Beside the gearmotor of a drop-test machine, an opening 290 mm wide and 496 mm high has to be closed so that hands and splinters can't pass, while the turning barrel stays visible. The frame round it has grooves 8.2 mm wide and 12.2 mm deep on all four sides, the closure is slid in from above before the top rail is fitted, and rubber strips that fill a gap of 4.2 mm are then pressed in beside it from inside. It stands on the floor of the lower groove in a heated room, with temperature swings of about 20 °C, and 30 are needed a year.

People should see the barrel and splinters must not break the pane, so it is clear polycarbonate rather than glass or acrylic. The groove less the strip leaves 8.2 − 4.2 = 4 mm, a stock sheet thickness.

The pane is 312 by 518 mm, 11 mm larger than the opening on each side. That leaves 1.2 mm of room at each side edge. Standing on the lower groove's floor, it has 2.4 mm free at the top and still overlaps the frame there by 9.8 mm. Polycarbonate grows by about 0.07 mm per metre and degree: 518 mm over 20 °C gives 0.7 mm, which fits.

It is routed from sheet, with 3 mm corner radii. The strips hold it all round, so it has no holes from which a crack could start.

CAD program (FreeCAD, mm):

```python
"""Top drive pane."""

import FreeCAD as App
import Part
from FreeCAD import Vector

P = 40  # width of the frame's profiles
HEIGHT = 1600
PANE_T = 4
PANE_IN = 11
FRAME_TOP = HEIGHT - PANE_T
TOP_Z, BAY_Z = FRAME_TOP - P / 2, 1040  # centre lines of the rails
BAY_PITCH = 330  # middle posts, centre to centre

w, h = BAY_PITCH - P, TOP_Z - BAY_Z - P
width, height = w + 2 * PANE_IN, h + 2 * PANE_IN
piece = Part.makeBox(width, height, PANE_T, Vector(-width / 2, -height / 2, 0))
corners = [e for e in piece.Edges if e.BoundBox.ZLength > PANE_T / 2]
piece = piece.makeFillet(3, corners)

result = piece
Part.show(result)
```
